Two of these, face to face, form one section of the magnet channel of an ironless linear motor. One design must serve as both upper and lower half. 800 a year.

x from the section's middle; y inward from the channel's open edge.
- Magnets: 17 in each half, 35 × 18 × 5 mm, 21 mm pitch, outer ends at y = 0.5. Unlike poles face each other over 9 mm, at about 0.6 T. They go in singly after the halves are joined.
- Coil: a blade 7.4 mm thick that reaches in to y = 38.5. Its bar runs 1 mm outside the open edge.
- Base: M5 threads at x = ±45 and ±145, 4 mm dowels at x = ±168, all at y = 46.5. A wall stands at y = 61.
- The next section follows at 357 mm.
- A carriage passes 38 mm above the base's floor. Its ball blocks run along the channel's back at y = 54.5, from 14 mm above the floor upward.
- Bumpers reach 8 mm over each end of the whole channel, 36.5 mm above the floor.

The facing magnets attract each other with about 1.5 kN over a section. Dry air.

The magnetic circuit needs iron, so the half is milled from mild steel bar and nickel plated against rust.

Its plate is 8 mm thick. Half a pole's flux, 0.6 T over 9 mm, gives 0.6 × 9 / 8 = 0.7 T in the steel, well short of saturation. The 1.5 kN pull bends the plate by only a few micrometres.

A spine 14 mm wide and 17.5 mm high closes the back, 1 mm behind the blade's tip. Two halves make 35 mm, 3 mm under the carriage and 1.5 mm under the bumpers. The spine's back, at y = 53.5, clears the ball blocks by 1 mm.

Each magnet slides into its own pocket, 0.5 mm deep and open at the front, so the ribs hold the pitch while the glue sets.

The holes are arranged for turning the part over: two counterbores face the other half's two tapped holes, and each half has one tight and one easy pin hole at x = ±70. The base's screws pass through both spines. A length of 356.8 mm leaves 0.2 mm between sections.

The model, in build123d:

```python
"""Yoke half. Half of a magnet channel section. Turned over, its counterbores face the other half's tapped holes.

Here y runs outward from the magnets' middle: the channel's open edge is at y = 18. z runs from the outer face toward the other half.
"""

from build123d import *

CLEAR = {2.5: 2.9, 3: 3.4, 4: 4.5, 5: 5.5, 6: 6.6}
BORE = {2.5: 5.0, 3: 6.0, 4: 7.6, 5: 9.5, 6: 11.0}
LEAD_IN = 0.3
POLE_PITCH, MAGNET_LENGTH, MAGNET_WIDTH, MAGNET_THICK = 21, 18, 35, 5
POCKET_DEPTH = 0.5
POCKET_PLAY = 0.2
POCKET_CORNER = 3.1
SECTION_POLES = 17
SECTION_PLAY = 0.2
CHANNEL_GAP = 9
YOKE_PLATE, YOKE_BACK, YOKE_SPINE, YOKE_EDGE = 8, -35.5, 14, 18
YOKE_MOUNTS, YOKE_CLAMPS, YOKE_DOWEL_X, YOKE_PIN_X, YOKE_BORE_DEPTH = (45, 145), (-15, 95), 168, 70, 7.5
DOWEL, DOWEL_PRESS, DOWEL_FIT, DOWEL_SLIP = 4, 0.02, 0.05, 0.2
YOKE_HALF = YOKE_PLATE + MAGNET_THICK + CHANNEL_GAP / 2
YOKE_ROW = YOKE_BACK + YOKE_SPINE / 2
SECTION = SECTION_POLES * POLE_PITCH
BELOW = (Align.CENTER, Align.CENTER, Align.MAX)


def both(*values):
    return sorted({way * v for v in values for way in (-1, 1)})


def grid(xs, ys):
    return [(x, y) for y in ys for x in xs]


def level(z):
    return Plane.XY.offset(z)


def under(z):
    """Places a hole that is drilled upward from height z."""
    return lambda points: [Location((x, y, z), (180, 0, 0)) for x, y in points]


def drilled(d, depth):
    Cylinder(d / 2, depth, align=BELOW, mode=Mode.SUBTRACT)


def countersunk(d):
    Cone(0, d / 2, d / 2, align=BELOW, mode=Mode.SUBTRACT)


def counterbored(size, bore_depth, depth, bore=None):
    drilled(bore or BORE[size], bore_depth)
    drilled(CLEAR[size], depth)


POCKET = (MAGNET_LENGTH + POCKET_PLAY, MAGNET_WIDTH + 2 * POCKET_CORNER)
YOKE_POCKET = POCKET[1] + 2 * YOKE_EDGE - MAGNET_WIDTH


def yoke_pins():
    """Each half holds one dowel, and takes the other half's."""
    return (YOKE_PIN_X, DOWEL - DOWEL_PRESS), (-YOKE_PIN_X, DOWEL + DOWEL_FIT)


ribs = YOKE_PLATE + POCKET_DEPTH
with BuildPart() as yoke:
    with BuildSketch(Plane.YZ):
        Polygon((YOKE_BACK, 0), (YOKE_EDGE, 0), (YOKE_EDGE, ribs), (YOKE_BACK + YOKE_SPINE, ribs),
                (YOKE_BACK + YOKE_SPINE, YOKE_HALF), (YOKE_BACK, YOKE_HALF), align=None)
    extrude(amount=(SECTION - SECTION_PLAY) / 2, both=True)
    with BuildSketch(level(YOKE_PLATE)):  # the magnets slide into these pockets from the channel's open side
        with Locations((0, YOKE_EDGE - MAGNET_WIDTH / 2)), GridLocations(POLE_PITCH, 0, SECTION_POLES, 1):
            RectangleRounded(POCKET[0], YOKE_POCKET, POCKET_CORNER)
    extrude(amount=POCKET_DEPTH, mode=Mode.SUBTRACT)
    for x, d in yoke_pins():
        with Locations((x, YOKE_ROW, YOKE_HALF)):
            drilled(d, YOKE_HALF)
            countersunk(DOWEL + 2 * LEAD_IN)
    with Locations(under(0)(grid((*both(*YOKE_MOUNTS), *YOKE_CLAMPS), [YOKE_ROW]))):
        counterbored(5, YOKE_BORE_DEPTH, YOKE_HALF)
    with Locations(under(0)([(-x, YOKE_ROW) for x in YOKE_CLAMPS])):
        drilled(5, YOKE_HALF)
    with Locations(under(0)(grid(both(YOKE_DOWEL_X), [YOKE_ROW]))):
        drilled(DOWEL + DOWEL_SLIP, YOKE_HALF)
        countersunk(DOWEL + DOWEL_SLIP + 2 * LEAD_IN)

result = yoke.part
```
